The handle of a hand-held laboratory pipette is an ABS moulding with an open back; this part closes it for good, holds the counter in and guides the tip ejector's pusher. Measured up from the handle's mouth and back from the plunger axis, the seam plane is 10 mm back, where the handle is 20 mm wide and its trough 17.4 mm; the pusher is 13 mm wide, reaches 15.6 mm back at the mouth and 17.3 mm at the top, and its thumb pad must stop 100.5 mm up under 30 N; the counter's two end plates lie 29.4 and 60.6 mm up with rear edges 8.6 mm back. A 3 mm pin must reach a latch on the centreline 10 mm up, the palm allows 23 mm behind the axis, users wipe the outside with 70 % ethanol, and we need 100,000 a year.

The handle is ABS and is never reopened, so the cover is moulded in ABS and welded on ultrasonically. A ridge 0.5 mm wide and 0.35 mm high along each seam face melts first and starts the weld.

The cover is an open channel with an even 1.45 mm wall. Its sides lean in by 17°, so they draw straight off the core, and it leaves 0.4 mm behind the pusher. The upper edge, 100.5 mm up, is the pad's stop.

Four pairs of tongues reach 1.2 mm past the seam. With about 0.15 mm a side in the trough, they locate the cover before welding. The middle two pairs end 0.2 mm behind the counter's plates, so the counter can't back out. The tongues' upper and lower faces run about 6 mm along the draw, and without draft they would drag on the core. So each tongue tapers by 0.6° a side, from 1.2 mm thick at its root to 1.07 mm at its tip.

The outline is 0.15 mm inside the handle's, so a slightly offset weld leaves no proud edge in the palm. A 3.2 mm hole admits the latch pin.

The model, in FreeCAD:

```python
"""Back cover."""

import math
import FreeCAD as App
import Part
from FreeCAD import Vector

DRAFT = 0.6
LEAN = math.tan(math.radians(DRAFT))
PLAY = 0.2
FRONT_R, HALF, FACET = 12.5, 12, 3.5
SEAM_X, SEAM_HALF, SEAM_STEP = -10, 10, 0.15
SIDE_SLOPE = (HALF - SEAM_HALF) / (-SEAM_X - FACET)
COVER_H = 100.5
WALL = 1.6
BACK_X, BACK_SLOPE, BACK_CROWN = -17.6, 0.017, 2.1
RELEASE_D = 3.2
RELEASE_Z = 10
BAY_HALF = 8.55
RIDGE_Y, RIDGE_W, RIDGE_H = 9.2, 0.5, 0.35  # energy director
TONGUE_T, TONGUE_IN, TONGUE_Y = 1.2, 1.2, 6.9
RING_Z = 30.9
RING_PITCH = 6
RING_GAP = 0.1
BLOCK_T = 2
THRUST_H = 0.4
STAR_W = 3.8
STAR_STEP = 0.9
RING_H = RING_PITCH - RING_GAP
UNITS_Z = RING_Z + 3 * RING_PITCH
COUNTER_Z, COUNTER_TOP = RING_Z - RING_GAP - THRUST_H, UNITS_Z + RING_H + STAR_STEP + STAR_W + RING_GAP
TONGUE_ZS = (20, COUNTER_Z - BLOCK_T / 2, COUNTER_TOP + BLOCK_T / 2, 82)


def outline(*points):
    """A closed outline."""
    corners = [Vector(*p) for p in points]
    return Part.Face(Part.makePolygon(corners + corners[:1]))


def back_x(z):
    return BACK_X - BACK_SLOPE * z


def grip_section(z, inset=0.0):
    """Handle and cover together: round front, two window facets, sloping sides, crowned back."""
    crease_x = back_x(z) + BACK_CROWN
    crease_y = SEAM_HALF + (crease_x - SEAM_X) * SIDE_SLOPE
    front_right, front_left = Vector(FACET, -HALF, z), Vector(FACET, HALF, z)
    side_right, side_left = Vector(-FACET, -HALF, z), Vector(-FACET, HALF, z)
    crease_right, crease_left = Vector(crease_x, -crease_y, z), Vector(crease_x, crease_y, z)
    wire = Part.Wire([
        Part.Arc(front_right, Vector(FRONT_R, 0, z), front_left).toShape(),
        Part.LineSegment(front_left, side_left).toShape(),
        Part.LineSegment(side_left, crease_left).toShape(),
        Part.Arc(crease_left, Vector(back_x(z), 0, z), crease_right).toShape(),
        Part.LineSegment(crease_right, side_right).toShape(),
        Part.LineSegment(side_right, front_right).toShape(),
    ])
    if inset:
        wire = Part.Face(wire).makeOffset2D(-inset, 2).Faces[0].OuterWire
    return wire


outer = Part.makeLoft([grip_section(z, SEAM_STEP) for z in (0, COVER_H)], True)
inner = Part.makeLoft([grip_section(z, WALL) for z in (0, COVER_H)], True)
end = back_x(COVER_H) - 1
thin = (SEAM_X - end) * LEAN
envelope = outline((SEAM_X, -HALF, 0), (SEAM_X, -HALF, COVER_H),
                   (end, -HALF, COVER_H - thin), (end, -HALF, thin)).extrude(Vector(0, 2 * HALF, 0))
cover = outer.cut(inner).common(envelope)

# A ridge along each seam face melts in the weld, until the faces meet
ridge = outline((SEAM_X, RIDGE_Y - RIDGE_W / 2, WALL), (SEAM_X + RIDGE_H, RIDGE_Y, WALL),
                (SEAM_X, RIDGE_Y + RIDGE_W / 2, WALL))
details = [ridge.extrude(Vector(0, 0, COVER_H - 2 * WALL))]

# Tongues locate it in the handle; the middle two pairs keep the counter from backing out.
# They thin toward the tip, so that they draw off the core
root, tip = SEAM_X - 5, SEAM_X + TONGUE_IN
tip_t = TONGUE_T - 2 * (tip - root) * LEAN
for z in TONGUE_ZS:
    low = z - TONGUE_T
    tongue = outline((tip, TONGUE_Y, low), (tip, BAY_HALF, low),
                     (SEAM_X - 1, BAY_HALF, low), (root, TONGUE_Y + PLAY, low),
                     (root, TONGUE_Y - PLAY / 2, low))
    side = outline((root, 0, z - TONGUE_T / 2), (tip, 0, z - tip_t / 2),
                   (tip, 0, z + tip_t / 2), (root, 0, z + TONGUE_T / 2)).extrude(Vector(0, HALF, 0))
    details.append(tongue.extrude(Vector(0, 0, 2 * TONGUE_T)).common(side))

details += [d.mirror(Vector(0, 0, 0), Vector(0, 1, 0)) for d in details]
cover = cover.multiFuse(details).removeSplitter()

# A pin through this hole frees the ejector sleeve
release = Part.makeCylinder(RELEASE_D / 2, 4 * WALL, Vector(BACK_X - 2 * WALL, 0, RELEASE_Z), Vector(1, 0, 0))
cover = cover.cut(release)

result = cover
Part.show(result)
```
